An underride robot needs a structural wall around each drive wheel, behind a thin cover. Two per robot, 200 a year. Measured along the flank from the axle (y, tail positive) and up from the ground (z):

- The wheel is 170 mm across, centred at z 85, and moves 9.5 mm up and down and, as its arm swings, 2 mm along the flank. It shares the wall's plane.
- Ribs 8 mm thick meet the wall at y ±204, up to z 266, each with a tab 30 mm high centred at z 160. The frame's floor has its top at z 40.
- A scanner looks along the flank below z 104, tailward of the axle.
- A stop button's recess begins at y −250.
- Beyond each rib a lifting jack goes in from outside, over an 8 mm shelf with its top at z 112. Its way in must stay open.
- A 25 mm pivot pin at z 124 must be reamed for and fitted from outside. It lies at y −180 on the right flank and, seen in the half-turned left one, at y +180.
- The cover's screws are M5, at y ±45 z 189, ±100 z 121 and ±118 z 250.
- A sensor lead passes at y −118, z 45.

One flat part serves both flanks if it suits either pivot position. So it has two 28 mm holes, at y ±180: one passes the reamer and the 25 mm pin, and the cover hides both.

It is laser-cut from 6 mm S355 and welded in; the six M5 threads are tapped afterwards, straight into the plate.

The arch has a radius of 97 mm about z 89, 4 mm above the axle, because the space is needed when the wheel rises. At the top of its travel about 6 mm remains.

Tailward of the axle the wall ends at z 104, which keeps the scanner's view open. Toward the nose it reaches down to the floor and stops at the button's recess; beyond the rib it is only z 110 high, below the jack's way in. Slots at y ±204 take the ribs' tabs, and a round notch in the foot, 14 mm across, passes the lead.

The model, in build123d:

```python
"""Wheel wall, drawn flat: x is the brief's y (along the flank from the axle), y is its z (up from the ground), and z runs outward from the wall's inner face."""

from build123d import *

SLOT_TOP = 104
SIDE_EDGE_Y = 334
RAIL_BASE = 4.5
SIDE_LEAD = (216, 7, RAIL_BASE)
NICHE_Y = 295
NICHE_W = 90
FLOOR_Z, FLOOR_T, PLATE, WALL = 30, 10, 8, 6
FLOOR_TOP = FLOOR_Z + FLOOR_T
WALL_TOP = 266
INNER_Y = 200
OUTER_Y = 345
SHELF_TOP = SLOT_TOP + PLATE
TAB = 30
TAB_PLAY = 0.2
WALL_TAB_Z = 160
RIBS_Y = (INNER_Y + PLATE / 2, OUTER_Y + PLATE / 2)
WHEEL_D = 170
ARCH_R = 97
AXLE_Z = WHEEL_D / 2
ARCH_Z = AXLE_Z + 4  # the wheel rises about 9.5 with its bogie
PIVOT_Y = -180
PIVOT_Z = 124
PIVOT_WAY = 28
PANEL_ARCH = [(s * y, z) for s in (1, -1) for y, z in ((45, 189), (100, 121), (118, 250))]
CUT = Mode.SUBTRACT


def outline(points, radius=0):
    """A polygon of (x, y) or (x, y, corner radius)."""
    area = sum(a[0] * b[1] - a[1] * b[0] for a, b in zip(points, points[1:] + points[:1]))
    with BuildSketch() as sketch:
        Polygon(*[p[:2] for p in (points if area > 0 else points[::-1])], align=None)
        radii = [p[2] if len(p) > 2 else radius for p in points]
        for r in set(radii) - {0}:
            fillet([sketch.vertices().sort_by_distance((*p[:2], 0))[0] for p, q in zip(points, radii) if q == r], r)
    return sketch.sketch


def holes(points, d):
    with BuildSketch() as sketch:
        with Locations(*points):
            Circle(d / 2)
    return sketch.sketch


def tabs(points, w, h, play=0):
    """Tabs that reach into the next plate, or, with play, the slots for them."""
    with BuildSketch() as sketch:
        with Locations(*points):
            Rectangle(w + play, h + play)
    return sketch.sketch


low = NICHE_Y - NICHE_W / 2
with BuildPart() as wall:
    with BuildSketch():
        add(outline([(-low, FLOOR_TOP), (-ARCH_R, FLOOR_TOP), (-ARCH_R, ARCH_Z), (0, ARCH_Z), (0, SLOT_TOP), (INNER_Y + PLATE, SLOT_TOP), (INNER_Y + PLATE, WALL_TOP),
                     (-INNER_Y - PLATE, WALL_TOP), (-INNER_Y - PLATE, SHELF_TOP - 2), (-low, SHELF_TOP - 2)]))
        add(holes([(0, ARCH_Z)], 2 * ARCH_R), mode=CUT)
        add(tabs([(s * RIBS_Y[0], WALL_TAB_Z) for s in (1, -1)], PLATE, TAB, TAB_PLAY), mode=CUT)
        add(holes([(SIDE_LEAD[0] - SIDE_EDGE_Y, FLOOR_TOP + 3)], 14), mode=CUT)  # for the safety edge's lead
        add(holes([(s * PIVOT_Y, PIVOT_Z) for s in (1, -1)], PIVOT_WAY), mode=CUT)  # one lies on the bogie's pivot, whichever side the wall stands; behind the side panel
        add(holes(PANEL_ARCH, 5), mode=CUT)
    extrude(amount=WALL)

result = wall.part
```
